Design the sweeping surface of a roller that loosens dirt from pool floors and walls. Owners must be able to take it off by hand to clear hair.

It goes on a hard plastic core, whose inner end is closed by a plug; measure from the plug's inner face.
- Core: 53 mm diameter from 1.2 to 127.7, then an end disc of 63 mm up to 130.2. The first 1.2 is the plug's flange, 51.6 mm across.
- Slots in the core, in one row: seven, 8.8 long and 3.2 wide, the first centred at 13, then every 17. The wall there grows from 1.9 to 3.0 thick.
- From the roller's axis, the pool floor is 40.1 away and the hull 43.5. A side wall stands at 132.5. At the inner end a fixed disc stands 0.5 off, and its foot comes within 43.1 of the axis along the first 10.5.

The roller turns at 115 rpm while the machine moves at 10.7 m/min. On a wall only 10 N presses the machine on, and its four rollers together may take 4 N of that. Chlorinated water. 40,000 a year.

With so little force to spare, the brush has to be soft: TPE of 40 Shore A, injection moulded. Twenty fins are moulded to reach 42.1 mm; stretched on the core they reach 42.6, so the floor bends them by 2.5 mm, and 0.9 mm is left to the hull and 0.5 to the disc's foot. They thin from 1.8 mm at the root to 1.0 at the tip. Slits divide each into seven flaps, 17.6 mm wide, that bend one by one. All four rollers should take about 3.8 N, barely under the 4 N allowed, which a test must confirm.

The tips move at 0.51 m/s, almost three times the travel speed, so they sweep rather than roll.

To come off by hand, the brush is a mat with one seam. Seven tabs, alternately from either edge, hook into the core's slots, and four are raised for the fingers. The bore is 51.8 mm on a 53 mm core; this 2 % stretch keeps the hooks home. But it also lifts the mat by 0.6 mm, so the hooks are moulded that much deeper. On the core their catching faces then clear the wall's inside by 0.1 to 0.2 mm; without the extra depth they would end 0.4 to 0.5 mm short of it, and catch only if the tabs were squeezed down. The mat is moulded curled, so it wraps by itself. The fins run on over the end disc.

The part in build123d (millimetres):

```python
"""Front brush. A mat with slit fins, wrapped round the core. Tabs of its two edges lie in turn along the seam, on +x, and hook into the core's slots;
four are raised for the fingers, so that it unhooks without a tool. Moulded curled, not flat"""

import math
from build123d import *

FINE = 0.6  # degrees, on ribs, bosses and bores
SEAM = 0.3  # gap between neighbouring mouldings
TRACK_PITCH = 10
DRIVE_TEETH, REAR_TEETH = 42, 21
BELT, BELT_INSIDE = 3, 2  # thickness, and how much of it lies inside the pitch line
CLEAT_H = 3.5
DRIVE_R, REAR_R = (n * TRACK_PITCH / math.tau for n in (DRIVE_TEETH, REAR_TEETH))
AXLE_Z, REAR_Z = (r + BELT - BELT_INSIDE + CLEAT_H for r in (DRIVE_R, REAR_R))
MODULE = 2
PINION_TEETH = 12
IDLER_TEETH = 30
CENTRES = MODULE * (PINION_TEETH + IDLER_TEETH) / 2
ROLLER_ANGLE = 228  # of the front roller about the front axle, from +y towards +z
ROLLER_Z = AXLE_Z + CENTRES * math.sin(math.radians(ROLLER_ANGLE))
HUB_X = 132
ROLLER_IN, ROLLER_OUT = 1.5, 129  # ends of a brush's sleeve; its fins run on over the end disc
FINS, FLAPS, FIN_T, SLIT = 20, 7, 1.4, 1.2
FIN_BEND = 2
FRONT_BRUSH_R, REAR_BRUSH_R = (round(z + FIN_BEND, 1) for z in (ROLLER_Z, REAR_Z))
TABS, FIRST_TAB, TAB_PITCH, TAB_SLOT = 7, 13, 17, (3.2, 8.8)  # along the sleeve's seam
SLEEVE_R, CORE_R, DISC_R = 29, 26.5, 31.5


def tan(degrees):
    return math.tan(math.radians(degrees))


def oblong(u0, u1, v0, v1, r=0.0):
    return [(u0, v0, r), (u1, v0, r), (u1, v1, r), (u0, v1, r)]


def outline(corners, inset=0.0):
    """A closed wire through corners (u, v) or (u, v, radius), moved inward by inset."""
    if sum(a[0] * b[1] - a[1] * b[0] for a, b in zip(corners, [*corners[1:], corners[0]])) < 0:
        corners = corners[::-1]
    arcs = []
    for a, p, b in zip([corners[-1], *corners], corners, [*corners[1:], corners[0]]):
        u, v = Vector(p[0] - a[0], p[1] - a[1]).normalized(), Vector(b[0] - p[0], b[1] - p[1]).normalized()
        turn = math.atan2(u.cross(v).Z, u.dot(v))
        inward = Vector(-(u + v).Y, (u + v).X).normalized() / math.cos(turn / 2)
        corner = Vector(p[0], p[1]) + inward * inset
        r = max(p[2] - math.copysign(1, turn) * inset, 0.3) if len(p) > 2 and p[2] else 0
        reach = r * abs(math.tan(turn / 2))
        arcs.append((corner - u * reach, corner + inward * math.copysign(r, turn) * (1 - math.cos(turn / 2)), corner + v * reach))
    edges = []
    for arc, following in zip(arcs, [*arcs[1:], arcs[0]]):
        if (arc[0] - arc[2]).length > 1e-6:
            edges.append(Edge.make_three_point_arc(*arc))
        edges.append(Edge.make_line(arc[2], following[0]))
    return Wire(edges)


def prism(corners, start, end, draft=0.0, inset=0.0, on=Plane.XY):
    """The outline drawn from height start to end above a plane, narrowing on its way by the draft."""
    first = Pos(0, 0, start) * outline(corners, inset)
    if not draft:
        return on * Solid.extrude(Face(first), (0, 0, end - start))
    return on * Solid.make_loft([first, Pos(0, 0, end) * outline(corners, inset + abs(end - start) * tan(draft))], ruled=True)


def peg(d, start, end, at=(0, 0), draft=FINE, on=Plane.XY):
    """A boss or core pin of diameter d at height start, narrowing towards end by the draft."""
    base, length = Plane((*at, start), x_dir=(1, 0, 0), z_dir=(0, 0, end - start)), abs(end - start)
    return on * (Solid.make_cone(d / 2, d / 2 - length * tan(draft), length, base) if draft else Solid.make_cylinder(d / 2, length, base))


SIDE = Plane.YZ  # u = y, v = z, heights run along +x
TAB_Z = [FIRST_TAB + k * TAB_PITCH for k in range(TABS)]
CORE_BORE = 2 * (CORE_R - 1.8)  # at its open end
tip = FRONT_BRUSH_R

sleeve, length = ROLLER_OUT - ROLLER_IN, HUB_X - ROLLER_IN
flap, half = (length + SLIT) / FLAPS, TAB_PITCH / 2
reach, gap, edge = 1.8, 1, TAB_SLOT[0] / 2 - 0.05  # a tab's end beyond the seam's middle, the seam, where a hook bears
with BuildPart() as brush:
    with BuildSketch():
        Circle(SLEEVE_R)
        with PolarLocations(0, FINS, 180 / FINS):
            Polygon((SLEEVE_R - 1, -FIN_T / 2 - 0.2), (tip, -FIN_T / 2 + 0.2), (tip, FIN_T / 2 - 0.2), (SLEEVE_R - 1, FIN_T / 2 + 0.2), align=None)
        Circle(CORE_R - 0.6, mode=Mode.SUBTRACT)  # stretched round the core
    extrude(amount=length)
    add(peg(2 * (DISC_R + SEAM), sleeve, length, draft=0), mode=Mode.SUBTRACT)
    with BuildSketch(*[Plane.XY.offset(k * flap - SLIT) for k in range(1, FLAPS)]):
        Circle(tip + 1)
        Circle(SLEEVE_R + 1.5, mode=Mode.SUBTRACT)
    extrude(amount=SLIT, mode=Mode.SUBTRACT)
    ends = [0, *[z + half for z in TAB_Z[:-1]], sleeve]
    seam = [oblong((-1) ** k * reach, (-1) ** k * (reach + gap), *ends[k:k + 2]) for k in range(TABS)] + [oblong(-reach - gap, reach + gap, z - gap / 2, z + gap / 2) for z in ends[1:-1]]
    add([prism(corners, CORE_R - 2, SLEEVE_R + 1, on=SIDE) for corners in seam], mode=Mode.SUBTRACT)
    add([prism(oblong(-reach - 0.4, reach, z - 7, z + 7), SLEEVE_R - 1, SLEEVE_R + 1.8, on=SIDE) for z in TAB_Z[::2]])
    for k, z in enumerate(TAB_Z):  # the stretch draws each hook under its side of the slot
        under = CORE_BORE / 2 - (z + 4) * tan(FINE) - 0.8  # the core lifts the mat, and each hook with it, by 0.6
        hook = [(CORE_R, 0.6), (under - 1.8, 0.6), (under - 1.8, -edge), (under - 0.8, -edge - 0.8), (under, -edge - 0.8), (under, -edge), (CORE_R, -edge)]
        add(prism([(u, (-1) ** k * v) for u, v in hook], z - 4, z + 4))

result = brush.part
```
